The cart's conveyor has two chain strands, and three of these ties make one stiff frame of them. The strands' inner side plates are 15 mm steel, with 958 mm clear between them. Where the ties meet them, their top edges are 860 mm above the floor. The chain tracks are laid on these edges later, and their sides stand 1 mm back from the plates' faces.

A 3 mm sheet cover lies on top of all three ties. Its underside is 881 mm above the floor, and it is held by M4 countersunk screws 430 mm either side of the middle. It must come off with no nuts to hold. The middle tie also carries the torque arm of the drive's reducer: a fork is welded to its underside 250 mm off the middle, with up to 7.7 kN up or down. For fitting and service, the whole conveyor, say 600 kg, hangs in slings round the two outer ties. Sixty a year, all alike.

The torque arm is the hardest load. As a simply supported beam, the tie sees 7.7 kN at 229 mm from one end, which makes 1.34 kN m. Square tube of 60 x 60 x 5 mm has a section modulus of about 17 cm³, so that is 77 MPa, comfortable for S235. Lifting is easier: 3 kN in the middle makes 0.7 kN m.

A closed tube also resists twist, which helps to keep the two strands parallel, and its rounded corners are kind to slings.

The tie is sawn square to 958 mm and welded to both side plates with its top at 881 mm, so the cover lies flat on it. Its top stands 21 mm above the plates' edges, so the weld runs only along its underside and up the lower 39 mm of its sides, and must not rise above the edges, where the chain tracks lie. That is about 130 mm of weld at each end; with a 4 mm throat, the 5.9 kN at the end nearer the fork makes 11 MPa of shear. Two M4 threads in the upper wall, 430 mm either side of the middle, take the cover screws; 5 mm of wall is more than a diameter of thread. They are tapped after welding.

The part in CadQuery (millimetres):

```python
"""Cross tie. Joins the strands into one frame, carries the cover, and takes the slings when the conveyor is lifted.

The origin is the tube's middle, 851 mm above the floor; x runs along the tie and z points up.
"""

import cadquery as cq

COVER_SCREW_Y = 430
STRAND_PITCH = 1080
CHEEK_T = 15
CHEEK_GAP = 92
CHEEK_OUT = CHEEK_GAP / 2 + CHEEK_T
TIE = 60
TIE_T = 5
TIE_R = 8
TIE_L = STRAND_PITCH - 2 * CHEEK_OUT
SIDES = (-1, 1)

TIE_HOLES = [(s * COVER_SCREW_Y, 0) for s in SIDES]

bore = (
    cq.Workplane("XY")
    .box(TIE_L, TIE - 2 * TIE_T, TIE - 2 * TIE_T)
    .edges("|X")
    .fillet(TIE_R - TIE_T)
)

result = (
    cq.Workplane("XY")
    .box(TIE_L, TIE, TIE)
    .edges("|X")
    .fillet(TIE_R)
    .cut(bore)
    .faces(">Z")
    .workplane(origin=(0, 0, TIE / 2))
    .pushPoints(TIE_HOLES)
    .hole(4, TIE_T + 1)
)
```
